When our drone is craned out, each end of a cross beam pulls up to 1.2 kN on the top skin of a polyethylene hull. We need a piece inside the hull that spreads this load.

Two M6 rivet nuts pass the skin, 95 mm apart on a line across the craft; take the inboard one as datum. They need 9 mm holes and grip 8 to 10.5 mm in all, of which the skin is 5 mm. The hull's inner side wall crosses the bolt line 53 mm inboard of the datum. Toward the hull's end it slants outboard, at 34 degrees to the craft's length.

The piece goes in through a hatchway of 176 x 520 mm and is held up while the nuts are set. Foam is poured round it later. It must serve both ends of a hull. The air inside is damp and may be salty. 80 a year.

The skin creeps if the load sits under two nuts, so the load needs area, and most of it near the side wall, where the hull is stiff.

I use a flat plate of 4.76 mm 5052 aluminium, laser cut. With the 5 mm skin it makes 9.76 mm, inside the nuts' grip. It is also stiff enough to join the two nuts into one bearing surface.

The plate is a four-sided wedge, narrow outboard and wide inboard. Its wide edge is about 115 mm long before its corners are rounded, and runs parallel to the slanting wall, some 17 mm from it, so the load goes into the corner of skin and wall. The area is about 8400 mm², which brings 1.2 kN down to an average of 0.14 MPa on the polyethylene.

At 156 x 90 mm it passes the hatchway. Corners are rounded to 10 mm so that they don't dig into the skin. A flat plate has no hand: turned over, it fits the other end.

CAD program (FreeCAD, mm):

```python
"""Beam backing. Under two bolts of a beam. Its wide end follows the hull's slanting inner side wall, and hands the lifting load to it.

The origin is the craft's middle, at half the plate's thickness; x runs outboard and y toward the hull's end. The inboard nut, the datum, is at (310, 540)."""

import FreeCAD as App
import Part
from FreeCAD import Vector

THICK = 4.76
RIVET_HOLE = 9
BACKING_PITCH = 95
BEAM_BACKING = ((254, 506), (420, 526), (420, 554), (318, 601))
BEAM_Y = 540
BEAM_BOLT_XS = (310, 310 + BACKING_PITCH)

points = [Vector(x, y, -THICK / 2) for x, y in BEAM_BACKING]
outline = Part.makePolygon(points + points[:1])
backing = Part.Face(outline).extrude(Vector(0, 0, THICK))

corners = [e for e in backing.Edges if abs(e.Vertexes[0].Z - e.Vertexes[-1].Z) > THICK / 2]
backing = backing.makeFillet(10, corners)

for x in BEAM_BOLT_XS:
    backing = backing.cut(Part.makeCylinder(RIVET_HOLE / 2, THICK + 2, Vector(x, BEAM_Y, -THICK / 2 - 1)))

result = backing
Part.show(result)
```
